- A wheel that runs on the inside of a rubber track. Two share an axle, one on each side of the track's guide lugs.
- Datum: the end face of the axle's bearing, z = 0 outward, on the axle's axis.
- Bearing: inner ring 20 bore, its face 28.6 across. The housing, 60 across, ends at z = 0 too and stands still.
- Axle: 19.96 diameter, ending at z = 22, with an M12 thread for a flange bolt 26 across.
- Belt: 60 mm from the axis. The lugs' sides lie at z = 0 and must not be rubbed.
- The next wheel's axis is 150 mm away.
- Load: 2.1 kN, doubled by shocks, at up to 670 rpm.
- Grit, mud and water. 640 a year.

The bolt has to clamp the wheel on the inner ring without touching the housing. So a boss 28 across stands 3 mm proud of the wheel's inner face, inside the ring's 28.6. The same 3 mm keep the rim off the lugs.

The web ends at z = 23, 1 mm past the axle, so the bolt presses on the wheel and not on the axle's end.

The wheel is 120 across, as the belt requires, and its rim is 35 wide to spread the load on rubber. The web is only 20 thick, and the rim is dished outward round the bolt. Six 24 mm holes on a 68 circle take out weight and let mud through. They leave 10 mm between them; even one such spoke alone would see 4,200 / (10 × 20) = 21 MPa.

I turn it from 6061-T6 bar and mill the holes. Hard anodising protects the rim from grit. Half of its 0.05 mm coat builds up on each side of the bore, and would close it from 20 to 19.95 mm, too tight for the axle's 19.96. So I turn the bore to 20.05 mm first, and the coat brings it to 20.

CAD program (CadQuery, mm):

```python
"""Road wheel."""

import cadquery as cq

ROAD_D = 120
WHEEL_W = 35
WHEEL_GAP = 100
WHEEL_WEB = 20
HOUSING_L, AXLE_D = 94, 20
ROAD_BOSS = 28

BEARING_OUT = HOUSING_L / 2


def wheel_section(d, boss):
    """Dished outward; the hub's boss bears on the bearing's inner ring, at z = 0."""
    r, inner = d / 2, WHEEL_GAP / 2 - BEARING_OUT
    web, outer = inner + WHEEL_WEB, inner + WHEEL_W
    return [
        (AXLE_D / 2, 0.5),
        (AXLE_D / 2 + 0.5, 0),
        (boss / 2, 0),
        (boss / 2, inner),
        (r - 2, inner),
        (r, inner + 2),
        (r, outer - 2),
        (r - 2, outer),
        (r - 7, outer),
        (r - 10, web),
        (AXLE_D / 2, web),
    ]


ROAD_SECTION = wheel_section(ROAD_D, ROAD_BOSS)
SPOKES = 6
ROAD_HOLES = (68, 24)

wheel = cq.Workplane("XZ").polyline(ROAD_SECTION).close().revolve(360, (0, 0), (0, 1))
holes = (
    cq.Workplane("XY")
    .polarArray(ROAD_HOLES[0] / 2, 0, 360, SPOKES)
    .circle(ROAD_HOLES[1] / 2)
    .extrude(WHEEL_W)
)

result = wheel.cut(holes)
```
